The bed of our band saw carries vise, stock and swinging bow. x starts at the stand's left end, y at the vise's middle (positive rearward), z at the bed's top.

- Vise: a carrier with a 24 mm tongue slides under the top, x = 80 to 640. Its screw thrusts 3 kN at x = 42, z = -55. The fixed jaw pivots at x = 666, y = -92.
- Cut: blade at y = -150, teeth down to z = -2. Support the stock on both sides of it, x = 495 to 685.
- Bow: 35 mm shaft at x = 991, z = -55, in two 42 x 20 needle bearings just inside y = -143 and 105. With the bow down its gear case hangs over the gap between them, 13 mm above the bed's top; its drain plug, at x = 926, y = -50, comes down to 9 mm.
- Rear: balance spring's bracket (4.3 kN) at x = 340; feed cylinder's M16 stud at x = 818, z = -80.
- Feet: pedestal edges at z = -130, y = ±90, x = 54 to 222 and 832 to 1000. Tabs inside them, with their outer faces at y = ±88, take M8 bolts at z = -113, x = 100, 200, 875 and 975.

Wet with coolant. 400 a year.

Slideway, pivot and cutting support must keep their places to one another, so they belong in one stiff piece. At 400 a year I cast it in grey iron in a sand mould, relieve its stresses and mill it.

It is a hollow box, open below. The top is 11 mm thick, and 14 mm along the slot, where the vise's carrier pulls up from underneath. The side walls are about 10 to 13 mm; they lean both ways from a ridge where the mould parts.

At the right end two ears hold the needle bearings, 227 mm apart from middle to middle. The wider they stand, the less their play lets the blade lean. The top is open between them. The gear case would clear a closed top by 13 mm, but its drain plug by only 9 mm; the opening gives a hand and a spanner room there.

In front a ledge carries the stock on both sides of the cut. Its groove is 16 mm deep, so the teeth stop 14 mm above its floor. Chutes on its gussets lead the coolant back.

The rear pads for spring and cylinder are milled to one plane, y = 103.

The model, in build123d:

```python
"""Bed."""

import math
from math import cos, radians, sin
from build123d import *

X, Y, Z = Vector(1, 0, 0), Vector(0, 1, 0), Vector(0, 0, 1)
ADD, CUT, KEEP = Mode.ADD, Mode.SUBTRACT, Mode.INTERSECT
LOW = (Align.CENTER, Align.CENTER, Align.MIN)
DRAFT, STOCK = 1.5, 3  # of the castings: degrees, and what is machined off a face
PEDESTAL_W = 184
PEDESTAL_T = 4
TAB_X = (150, 925)
TAB_PITCH = 100
BED_BOLT_Z = 562
BED_Y, BED_Z = 288, 675
BED_W, BED_SKIRT_W, BED_H, BED_TOP, BED_WALL = 196, 192, 130, 14, 8
BED_END_X, BED_ROOM_X, BED_PARTING = 42, 68, -74
BED_PAD = 103  # machined pads on the rear wall
BED_PADS = (((218, 350), -106), ((525, 555), -108), ((685, 715), -108), ((795, 950), -100))  # x, and how low each reaches
SLOT_W, SLOT_X, WAYS_W = 24, (80, 640), 60
LEDGE_GROOVES = ((-178, -122, 10), (-158, -142, 16))  # from y, to y and depth; the blade ends its cut in the deeper one
MITRE_SCALE_X, MITRE_SCALE_H = (405, 650), 18
LEDGE_X, LEDGE_Y, CHUTE_W, CHUTE_Z = (495, 685), -192, 35, (-27, -76)
SCREW_Z = -55
FIXED_PIVOT = (666, -92)
FIXED_LEVER_R = 118
FIXED_LEVER_ANGLE = 84
JAW_X = 470
JAW_LEVER_R = 44
JAW_FOOT = 16
MITRE_BOLT_R = 160
STOP_BAR_AT = (745, -63)
REST_AT, REST_H = (816, -46), 67  # the bolt on which the bow lands
LIMIT_AT, LIMIT_SPACER = (862, -42), 8
PIVOT_X, PIVOT_Z, PIVOT_D = 991, 620, 35
PIVOT_Y, EAR_D = (145, 393), 56  # faces and diameter of the bed's ears
FULL_LIFT = 35
BRUSH_W = 12
BRUSH_SHOULDER = 16
BRUSH_PLAY = 0.5
POINTER_T = 4
IDLER_SHOULDERS = (-34, -47)  # of another part; only the list of rings below uses it
CYLINDER_FOOT = (818, 595)
PORT_THREAD = (9.73, 0.907)
PORT_BOSS = (18, 12)
SPRING_BRACKET_X = 340
SPRING_SCREW_X = (25, 105)
RINGS = {  # bore, outside and height
    "screw thrust washer": (15.1, 26, 2), "pivot spacer": (PIVOT_D + 0.1, 52, 2), "pivot washer": (25, 48, 4), "stud washer": (8.4, 30, 3), "idler spacer": (25.1, 32, IDLER_SHOULDERS[0] - IDLER_SHOULDERS[1]),
    "idler end washer": (10.5, 30, 4), "drive end washer": (13, 45, 5), "output spacer": (30.1, 42, 2),
    "brush sleeve": (8.1, 14, BRUSH_SHOULDER - BRUSH_W - BRUSH_PLAY),
    "pointer ring": (20.2, 46, POINTER_T), "mitre washer": (13, 35, 5), "port boss": (PORT_THREAD[0], *PORT_BOSS), "port ring": (10, 13.5, 1),
}
CLEAR = {3: 3.4, 4: 4.5, 5: 5.5, 6: 6.6, 8: 9, 10: 11, 12: 13.5}
WASHER = {5: (5.3, 10, 1), 6: (6.4, 12, 1.6), 8: (8.4, 16, 1.6), 10: (10.5, 20, 2), 12: (13, 24, 2.5)}


def at(point, way=Z, x_dir=None):
    """A place whose z axis points along way."""
    return Plane(origin=point, z_dir=way, x_dir=x_dir).location


def point(frame, x=0, y=0, z=0):
    return (frame * Pos(x, y, z)).position


def way(frame, direction=Z):
    return point(frame, *direction) - frame.position


def polar(r, angle):
    return r * cos(radians(angle)), r * sin(radians(angle))


def swung(angle):
    return Pos(PIVOT_X, 0, PIVOT_Z) * Rot(0, angle, 0)


BED = Pos(0, BED_Y, BED_Z)
JAW = BED * Pos(JAW_X, 0, 0)
FIXED = BED * Pos(*FIXED_PIVOT, 0)
STOP_BAR = BED * at((STOP_BAR_AT[0], LEDGE_Y, STOP_BAR_AT[1]), -Y, X)
TABS = [at((x, BED_Y + s * (PEDESTAL_W / 2 - PEDESTAL_T), BED_BOLT_Z), -s * Y, s * X) for x in TAB_X for s in (-1, 1)]
BED_BOLTS = [at((x + dx * TAB_PITCH / 2, BED_Y + s * (BED_SKIRT_W / 2 + WASHER[8][2]), BED_BOLT_Z), s * Y) for s in (-1, 1) for x in TAB_X for dx in (-1, 1)]
SUPPORT_BOLTS = [BED * at((BED_END_X - 12, y, SCREW_Z), -X) for y in (-40, 40)]
MITRE_SCALE = BED * at((0, BED_W / 2, -1), Y, -X)
MITRE_SCREWS = [MITRE_SCALE * Pos(-x, -MITRE_SCALE_H / 2, 1) for x in (MITRE_SCALE_X[0] + 6, MITRE_SCALE_X[1] - 6)]
JAW_SCREWS = [JAW * Pos(0, 0, JAW_FOOT), FIXED * Pos(0, 0, JAW_FOOT)]
JAW_LEVERS = [JAW * Pos(-JAW_LEVER_R, 0, JAW_FOOT + 2) * Rot(0, 0, 150), FIXED * Pos(*polar(FIXED_LEVER_R, FIXED_LEVER_ANGLE), JAW_FOOT + 2) * Rot(0, 0, 85)]
MITRE_BOLT = FIXED * Pos(*polar(MITRE_BOLT_R, FIXED_LEVER_ANGLE), JAW_FOOT + RINGS["mitre washer"][2])
STOP_SCREWS = [STOP_BAR * Pos(x, 42, 17) for x in (-102, -74)]
REST_BOLT = BED * Pos(*REST_AT, REST_H - 6.4)
NIPPLES = [BED * at((PIVOT_X + EAR_D / 2 - 1, y - BED_Y, PIVOT_Z - BED_Z), X) for y in (PIVOT_Y[0] + 30, PIVOT_Y[1] - 30)]
PIVOT_BEARINGS = [at((PIVOT_X, PIVOT_Y[0] + 20.5, PIVOT_Z), -Y), at((PIVOT_X, PIVOT_Y[1] - 20.5, PIVOT_Z), Y)]
LIFT_STOP = swung(FULL_LIFT) * at((-27.8, BED_Y + BED_PAD, -48), -X, Y)  # the stop for the fully lifted bow, on the rear pad
LIFT_SCREWS = [LIFT_STOP * at((10, y, 27), X) for y in (-22, 22)]
LIMIT = BED * at((LIMIT_AT[0], BED_PAD + LIMIT_SPACER, LIMIT_AT[1]), Y, -X)
LIMIT_SCREWS = [LIMIT * Pos(x, 0, 30) for x in (-10, 10)]
SPRING_BRACKET = BED * at((SPRING_BRACKET_X, BED_PAD, -90), Y, -X)
SPRING_SCREWS = [SPRING_BRACKET * Pos(x, 0, 15) for x in SPRING_SCREW_X]
SPRING_COVER_SCREWS = [BED * at((x, BED_PAD + 2, -95), Y) for x in (540, 700)]
CYLINDER_STUD = at((CYLINDER_FOOT[0], BED_Y + BED_PAD, CYLINDER_FOOT[1]), Y)


def block(x, y, z, mode=ADD, place=Location()):
    """A box between two values on each axis."""
    with Locations(place * Pos(sum(x) / 2, sum(y) / 2, sum(z) / 2)):
        Box(abs(x[1] - x[0]), abs(y[1] - y[0]), abs(z[1] - z[0]), mode=mode)


def rod(d, span, place=Location(), mode=ADD):
    """A cylinder between two heights on the z axis of place."""
    with Locations(place * Pos(0, 0, min(span))):
        Cylinder(d / 2, abs(span[1] - span[0]), align=LOW, mode=mode)


def bosses(frame, places, d, span, mode=ADD):
    """A cylinder at each of places, on a piece that is drawn in frame."""
    with Locations(*[frame.inverse() * place * Pos(0, 0, min(span)) for place in places]):
        Cylinder(d / 2, abs(span[1] - span[0]), align=LOW, mode=mode)


def drill(frame, places, d, depth, start=0):
    """A hole from start to depth under each of places."""
    bosses(frame, places, d, (-depth, -start), CUT)


def outline(corners):
    """A sketch through corners (u, v) or (u, v, radius)."""
    area = sum(a[0] * b[1] - a[1] * b[0] for a, b in zip(corners, [*corners[1:], corners[0]]))
    with BuildSketch() as sketch:
        Polygon(*[c[:2] for c in corners[::1 if area > 0 else -1]], align=None)
        for c in corners:
            if len(c) > 2:
                fillet(sketch.vertices().sort_by_distance((*c[:2], 0))[0], c[2])
    return sketch.sketch


def prism(axis, span, shape, mode=ADD, place=Location()):
    """Corners or a sketch extruded along "x" (drawn in y, z), "y" (in x, z) or "z" (in x, y)."""
    plane = {"x": Plane.YZ.offset(min(span)), "y": Plane.XZ.offset(-max(span)), "z": Plane.XY.offset(min(span))}[axis]
    sketch = outline(shape) if isinstance(shape, list) else shape
    extrude(place * plane.location * sketch, abs(span[1] - span[0]), dir=way(place, plane.z_dir), mode=mode)


def drafted(axis, span, shape, mode=ADD, place=Location(), angle=DRAFT):
    """A prism for a casting: it has its outline at the first value of span, and narrows toward each of the others."""
    along = way(place, {"x": X, "y": Y, "z": Z}[axis])
    with BuildPart(mode=Mode.PRIVATE) as body:
        for end in span[1:]:
            with BuildPart() as half:
                prism(axis, (span[0], end), shape, place=place)
                walls = [face for face in half.faces() if abs(face.normal_at().dot(along)) < 0.01]
                draft(walls, Plane(place.position + along * span[0], z_dir=along * (end - span[0])), angle)
    add(body.part, mode=mode)


def rib_section(middle, wide, foot, tip, r=3):
    """Corners of a rib with a fillet on each side of its foot."""
    sunk = foot + math.copysign(1, foot - tip)
    return [(middle + s * u, *rest) for s in (1, -1) for u, *rest in [(wide / 2 + r + 1, sunk), (wide / 2 + r + 1, foot), (wide / 2, foot, r), (wide / 2, tip)][::s]]


def sharp_edges(part, inside, within):
    """Its inside or its outside corners; within keeps those whose middle lies in ranges such as {"z": (0, 10)}."""
    sides = {}
    for face in part.faces():
        for edge in face.edges():
            if all(min(span) <= getattr(edge @ 0.5, axis.upper()) <= max(span) for axis, span in within.items()):
                sides.setdefault(edge, []).append(face.normal_at(edge @ 0.5))
    sharp = {edge: n[0] - n[1] for edge, n in sides.items() if len(n) == 2 and n[0].dot(n[1]) < (0.9 if inside else 0.5)}
    return [edge for edge, aside in sharp.items() if part.part.is_inside(edge @ 0.5 + aside * 0.05) == inside]


def blend(part, r, **within):
    """Fillets the inside corners of a casting."""
    fillet(sharp_edges(part, True, within), r)


def round_off(part, r, **within):
    """Rounds the outside edges of a casting."""
    fillet(sharp_edges(part, False, within), r)


def spot_face(frame, places, d, under_head=0):
    """A flat seat for each head or washer."""
    bosses(frame, places, d, (-under_head, 4), CUT)


def link(a, ra, b, rb):
    """Two circles and their common tangents."""
    slope = math.degrees(math.atan2(b[1] - a[1], b[0] - a[0]))
    spread = math.degrees(math.acos((ra - rb) / math.dist(a, b)))
    on = lambda centre, r, angle: Vector(*centre) + Vector(*polar(r, slope + angle))
    with BuildSketch() as sketch:
        with BuildLine():
            ThreePointArc(on(a, ra, spread), on(a, ra, 180), on(a, ra, -spread))
            Line(on(a, ra, -spread), on(b, rb, -spread))
            ThreePointArc(on(b, rb, -spread), on(b, rb, 0), on(b, rb, spread))
            Line(on(b, rb, spread), on(a, ra, spread))
        make_face()
    return sketch.sketch


def rounded(w, h, r):
    return [(a * w / 2, b * h / 2, r) for a, b in ((-1, -1), (1, -1), (1, 1), (-1, 1))]


def bed_ledge():
    """The ledge under the cut, on two leaning gussets; the top of each is a chute that leads the coolant back to the tray."""
    wall, (high, low), bottom = BED_WALL - BED_SKIRT_W / 2, CHUTE_Z, -115
    with BuildPart() as ledge:
        prism("x", LEDGE_X, [(wall, STOCK), (LEDGE_Y - STOCK, STOCK), (LEDGE_Y - STOCK, -36), (LEDGE_Y + 22, -36, 3), (LEDGE_Y + 26, -25, 5), (wall, -25)])
        for x, s in zip(LEDGE_X, (-1, 1)):
            outward = lambda corners: [(x + s * u, *rest) for u, *rest in corners]
            with BuildPart():
                prism("y", (LEDGE_Y - STOCK, wall), outward([(-40, -14), (0, -14), (CHUTE_W, low + 17, 3), (CHUTE_W, bottom, 5), (18, bottom, 5), (-15, -51, 20), (-40, -19)]))
                prism("x", (x - 50, x + 50), [(wall, 0), (LEDGE_Y - STOCK, 0), (LEDGE_Y - STOCK, -47), (-162, -90, 10), (-140, bottom - 5), (wall, bottom - 5)], KEEP)
                prism("z", (bottom, 0), outward([(0, LEDGE_Y - STOCK), (50, -143), (50, LEDGE_Y - STOCK)]), CUT)
                with BuildPart(mode=CUT) as chute:
                    prism("y", (LEDGE_Y, wall + 10), outward([(0, 0), (0, high), (2 * CHUTE_W, 2 * low - high), (2 * CHUTE_W, 0)]))
                    prism("z", (bottom, 0), outward([(0, wall + 10), (0, -176, 8), (45, -130), (45, wall + 10)]), KEEP)
                    round_off(chute, 4)
    return ledge.part


def bed_casting():
    top, skirt, room = BED_W / 2, BED_SKIRT_W / 2, BED_SKIRT_W / 2 - BED_WALL
    pivot, foot, roof = at((PIVOT_X, -BED_Y, PIVOT_Z - BED_Z), Y), -BED_H - STOCK, STOCK - BED_TOP
    with BuildPart() as bed:
        prism("y", (-110, 110), [(66, STOCK), (932, STOCK), (961, -25), (962, -60), (1031, -84), (1030, foot), (829, foot), (812, -115), (258, -115), (244, foot),
                                 (50, foot), (48, -77), (44, BED_PARTING), (52, -20), (58, -20, 3)])
        prism("x", (0, 1040), [(s * y, z) for s in (1, -1) for y, z in [(top, STOCK), (top + 3, BED_PARTING), (skirt + 2.7, -79), (skirt + 1.5, foot)][::s]], KEEP)
        prism("x", (48, LEDGE_X[0]), [(-skirt, BED_PARTING + 6), (-top - 4.5, BED_PARTING + 5, 2), (-top - 5.5, BED_PARTING), (-skirt, BED_PARTING - 6)])  # drip bead along the front
        prism("x", (BED_END_X - STOCK, 60), link((-40, SCREW_Z), 17, (40, SCREW_Z), 17))  # seat of the screw support
        rod(50, (BED_END_X - STOCK, 60), at((0, 0, SCREW_Z), X))
        for (left, right), low in BED_PADS:
            drafted("z", (BED_PARTING, low, -16 if right > 900 else -70), [(left, 80), (right, 80), (right, BED_PAD + STOCK), (left, BED_PAD + STOCK)])
        drafted("z", (BED_PARTING, STOCK, BED_PARTING - 5), rounded(MITRE_SCALE_X[1] - MITRE_SCALE_X[0], 12, 3), place=Pos(sum(MITRE_SCALE_X) / 2, top - 2))  # pad for the mitre scale
        add(bed_ledge())
        prism("x", (BED_ROOM_X, 872), [(-room, foot), (room, foot), (room, roof, 6), (-room, roof, 6)], CUT)  # cored from below
        block((58, 1022), (-room, room), (foot, -92), CUT)
        prism("y", (-top - 4, -room), [(LEDGE_X[0] - 22, foot), (LEDGE_X[1] + 22, foot), (LEDGE_X[1] - 15, -62, 12), (LEDGE_X[0] + 15, -62, 12)], CUT)
        block((880, 1022), (-58, 58), (foot, STOCK), CUT)  # opening under the gear case's drain plug
        prism("x", (BED_ROOM_X, SLOT_X[1] + 10), rib_section(0, WAYS_W, roof, -BED_TOP - STOCK))  # ways for the nut carrier
        prism("y", (-room, room), rib_section(704, BED_WALL, roof, -80))  # cross rib
        for x in (280, 470):  # knees that leave the carrier its way
            for s in (-1, 1):
                prism("x", (x, x + 7), [(s * 46, roof), (s * room, roof), (s * room, -100), (s * 78, -100), (s * 70, -36, 15), (s * 46, -22)])
        block((795, 872), (room - 12, room), (-92, roof))  # backs the cylinder's stud
        for x in ((55, 70), (270, 480), (790, 1025)):
            blend(bed, 3, x=x, y=(-room - 1, room + 1), z=(foot, roof + 1))
        for s in (-1, 1):  # pivot ears
            prism("y", (s * 58, s * top), [(900, -25), (961, -25), (PIVOT_X, -32), (PIVOT_X + 20, -84), (900, -84)])
        for tab in TABS:
            low = foot + BED_Z - BED_BOLT_Z + 0.5
            drafted("z", (0, 2), [(-66, low), (66, low), (66, 18), (-66, 18)], place=BED.inverse() * tab, angle=55)
        bosses(BED, [FIXED], 28, (-38, roof))
        bosses(BED, [BED * Pos(*REST_AT, 0), *[FIXED * Pos(*polar(r, FIXED_LEVER_ANGLE)) for r in (FIXED_LEVER_R, MITRE_BOLT_R)]], 28, (-28, roof))
        blend(bed, 3, x=(REST_AT[0] - 15, REST_AT[0] + 15), y=(REST_AT[1] - 15, REST_AT[1] + 15))
        for y in ((PIVOT_Y[0] - STOCK, BED_Y - 58), (BED_Y + 58, PIVOT_Y[1] + STOCK)):
            rod(EAR_D, y, pivot)
    return bed.part


def bed_pockets():
    """Outline, floor and the side that each is milled from: the slot with its wide ends, the ways, and the seats of the pedestals' tabs."""
    middle = lambda x, y, corners: [(u + x, v + y, r) for u, v, r in corners]
    return [(middle(sum(SLOT_X) / 2, 0, rounded(SLOT_X[1] - SLOT_X[0], SLOT_W, 5)), -20, 1),
            *[(middle(x, 0, rounded(48, SLOT_W + 10, 5)), -20, 1) for x in (SLOT_X[0] + 24, SLOT_X[1] - 24)],
            ([(x, s * (WAYS_W / 2 + 12), 10) for x, s in ((BED_ROOM_X, -1), (SLOT_X[1] + 12, -1), (SLOT_X[1] + 12, 1), (BED_ROOM_X, 1))], -BED_TOP, -1),
            *[(middle(x, 0, rounded(150, BED_SKIRT_W - 2 * BED_WALL, 10)), BED_BOLT_Z - BED_Z + 15, -1) for x in TAB_X]]


def bed_threads():
    """Places, size and depth of its tapped holes."""
    return ((SUPPORT_BOLTS, 8, 39), (JAW_SCREWS[1:], 12, 45), (JAW_LEVERS[1:], 10, 47), ([MITRE_BOLT], 12, 50), ([REST_BOLT], 10, 90), (STOP_SCREWS, 8, 35), (NIPPLES, 6, 12),
            (LIFT_SCREWS, 8, 30), (SPRING_SCREWS, 12, 33), (LIMIT_SCREWS, 4, 54), (SPRING_COVER_SCREWS, 6, 18), ([CYLINDER_STUD], 16, 28), (MITRE_SCREWS, 3, 9))


HK_OD = 42  # outside diameter, once pressed in

pivot = at((PIVOT_X, -BED_Y, PIVOT_Z - BED_Z), Y)
with BuildPart() as bed:
    add(bed_casting())
    block((BED_END_X, 1040), (LEDGE_Y, PIVOT_Y[1] - BED_Y), (-BED_H, 0), KEEP)
    block((BED_PADS[0][0][0] - 5, BED_PADS[-1][0][1] + 5), (BED_PAD, 120), (-BED_H, 0), CUT)
    block((MITRE_SCALE_X[0] - 2, MITRE_SCALE_X[1] + 2), (BED_W / 2, 120), (-MITRE_SCALE_H - 2, 0), CUT)
    for front, back, depth in LEDGE_GROOVES:
        block((LEDGE_X[0] - 20, LEDGE_X[1] + 20), (front, back), (-depth, 0), CUT)
    for corners, floor, side in bed_pockets():
        prism("z", (floor, floor + side * BED_H), corners, CUT)
    rod(60, (PIVOT_Y[0] - STOCK, PIVOT_Y[0]), pivot, CUT)
    rod(PIVOT_D + 2, PIVOT_Y, pivot, CUT)
    bosses(BED, PIVOT_BEARINGS, HK_OD, (0, 21), CUT)  # HK3520 seats
    rod(30, (BED_END_X, BED_ROOM_X), at((0, 0, SCREW_Z), X), CUT)
    drill(BED, BED_BOLTS, CLEAR[8], 12)
    spot_face(BED, BED_BOLTS, 20, WASHER[8][2])
    spot_face(BED, NIPPLES, 12)
    for places, d, depth in bed_threads():
        drill(BED, places, d, depth)

result = bed.part
```
